Fire crews fit light tools to the nose of their drone, such as a lance nozzle or a window breaker. You're designing the holder that such a tool plugs into.

It fits over a round spigot on the drone's front wall, 23.9 mm across and 18 mm long, which stands on a 42 mm flange. The tool weighs up to 1 kg. Its tail is 23.5 mm across when slack, 60 mm long, and expands to grip whatever smooth bore it sits in.

Tools are pushed in with gloves on, often crooked, and the open end gets hit. Water and soot get everywhere. There are two holders on each drone, so 200 a year.

One plain 24 mm bore serves both neighbours: it leaves 0.05 mm all round the spigot for adhesive and lets the slack tail slide in easily. The tail then expands against a smooth wall, so the holder needs no screw or latch of its own.

The length follows: 18 mm for the spigot and 60 for the tail make 78. I make it 88 mm, so the tail never bottoms on the spigot.

Outside it is 30 mm, a 3 mm wall. Over the last 14 mm it grows to 35 mm, so the mouth, which takes the knocks, has a 5.5 mm wall. A short cone joins the two diameters without a sharp step, and the outer rim is chamfered.

The bore's own edge has a 2 mm x 45° chamfer, which opens the mouth to 28 mm and leaves a flat rim 2.5 mm wide. With a sharp edge, a crooked tail would have only 0.25 mm all round to find its way in, and a knock could burr the edge inward. The chamfer gives the tail 2.25 mm all round and sets the bore's edge 2 mm back from the knocks.

Everything is round, so it is turned from 6061 tube, which wastes less metal than solid bar, though at least 40% of the tube still goes into chips, and anodised against water and soot.

CAD program (build123d, mm):

```python
"""Stub. A mounting tube for a forward load, such as a lance or a window breaker."""

from build123d import *

STUB_D = 30
STUB_L = 88
STUB_MOUTH = (35, 14)
STUB_BORE = 24
STUB_LEAD = 2  # 45 degree chamfer that leads a crooked tail in
STUB_SHAPE = [(STUB_D, 0), (STUB_D, STUB_L - STUB_MOUTH[1] - 3), (STUB_MOUTH[0], STUB_L - STUB_MOUTH[1]), (STUB_MOUTH[0], STUB_L - 1), (STUB_MOUTH[0] - 2, STUB_L)]
profile = [(STUB_BORE, 0), *STUB_SHAPE, (STUB_BORE + 2 * STUB_LEAD, STUB_L), (STUB_BORE, STUB_L - STUB_LEAD)]

with BuildPart() as part:
    with BuildSketch(Plane.XZ):
        Polygon(*[(d / 2, z) for d, z in profile], align=None)
    revolve(axis=Axis.Z)

result = part.part
```
